- Side wall of a round antenna pod, at each end of a hollow aluminium wing on a robot's roof.
- Datum: the pod's axis. 0 degrees points forward, 90 degrees outward.
- Floor and top plate of the wing are 1.9 mm aluminium, with 68.2 mm between them. Round the pod their edges have a radius of 77 mm, and the wall must be flush with them.
- It runs from −15 degrees, where it meets the wing's front wall, to 229 degrees, where it meets a hollow curve at the back.
- It supports the top plate under a 0.4 kg antenna, and takes a hand's push.
- A cable and an antenna bolt need the inside free.
- Seen from all sides, painted white together with the wing, and closed against dripping water.
- 120 a year.

The wall is one curve of constant radius, so a flat strip rolled to shape does it. A moulded or spun cup would need a tool, and would still have to be cut open where the wing enters.

I use 1.9 mm 5052-H32, the same as the plates above and below: equal edges weld evenly, and the whole wing is painted at once. The inner radius is 75.1 mm, so the outside comes to the plates' 77 mm.

The blank is a plain rectangle, 68.2 mm high. Along the middle of the sheet it is 76.05 mm × 244° × π/180 = 324 mm long. Rolling stretches the outer skin by 0.95 / 76 = 1.2 %, which this alloy takes without cracking. There are no holes, so nothing distorts in the rolls, and the inside stays free for cable and bolt.

The part in build123d (millimetres):

```python
"""Pod band, about the pod's axis. It is drawn from 0 to 244 degrees: 0 here is the brief's -15 degrees."""

from math import acos, atan2, cos, degrees, radians, sin
from build123d import *

SHEET = 1.9
WELD_GAP = 0.08
WING_Z, WING_TOP_Z, WING_X, WING_BLEND_R = 1316, 1388, (-78, -148), 100
POD_AT = (-188, 328)
POD_D = 154
POD_JOIN_ANGLES = (-15, -122)


def four(x, y):
    return [(x, y), (-x, y), (-x, -y), (x, -y)]


def crossing(a, radius_a, b, radius_b):
    """Where two circles cross, to the left of the line from a to b."""
    span = (b - a).length
    return a + (b - a).rotate(Axis.Z, degrees(acos((radius_a ** 2 + span ** 2 - radius_b ** 2) / (2 * radius_a * span)))) * (radius_a / span)


def bearing_of(start, end):
    return degrees(atan2(end.Y - start.Y, end.X - start.X))


POD_JOINS = [(POD_AT[0] + POD_D / 2 * cos(radians(a)), POD_AT[1] + POD_D / 2 * sin(radians(a))) for a in POD_JOIN_ANGLES]
WING_R = [(y ** 2 + (middle - x) ** 2) / (2 * (middle - x)) for (x, y), middle in zip(POD_JOINS, WING_X)]
WING_CENTRES, POD_CENTRE = [Vector(middle - r, 0) for middle, r in zip(WING_X, WING_R)], Vector(POD_AT)
BLEND_AT = crossing(POD_CENTRE, POD_D / 2 + WING_BLEND_R, WING_CENTRES[1], WING_R[1] - WING_BLEND_R)  # of the hollow between the wing's back and a pod
WING_ENDS, POD_END = [bearing_of(c, p) for c, p in zip(WING_CENTRES, (Vector(POD_JOINS[0]), BLEND_AT))], bearing_of(POD_CENTRE, BLEND_AT) + 360
WING_SWEEP, BAND_H = [2 * (angle - degrees(WELD_GAP / r)) for angle, r in zip(WING_ENDS, WING_R)], WING_TOP_Z - WING_Z - 2 * SHEET
BLEND_ENDS = (WING_ENDS[1], POD_END - 180 - degrees(WELD_GAP / WING_BLEND_R))
BANDS = {"front": (WING_R[0] - SHEET, WING_SWEEP[0]), "rear": (WING_R[1], WING_SWEEP[1]), "pod": (POD_D / 2 - SHEET, POD_END - POD_JOIN_ANGLES[0]),  # inner radius, sweep
         "blend": (WING_BLEND_R, BLEND_ENDS[1] - BLEND_ENDS[0])}


def outline(plane, points, radius=0):
    with BuildSketch(plane) as sketch:
        Polygon(*points, align=None)
        if radius:
            fillet(sketch.vertices(), radius)
    return sketch.sketch


def rolled_band(radius, sweep, height):
    """A strip of sheet, rolled to this inner radius."""
    with BuildPart() as band:
        revolve(outline(Plane.XZ, [(radius + x + SHEET / 2, z + height / 2) for x, z in four(SHEET / 2, height / 2)]), Axis.Z, sweep)
    return band.part


result = rolled_band(*BANDS['pod'], BAND_H)
```
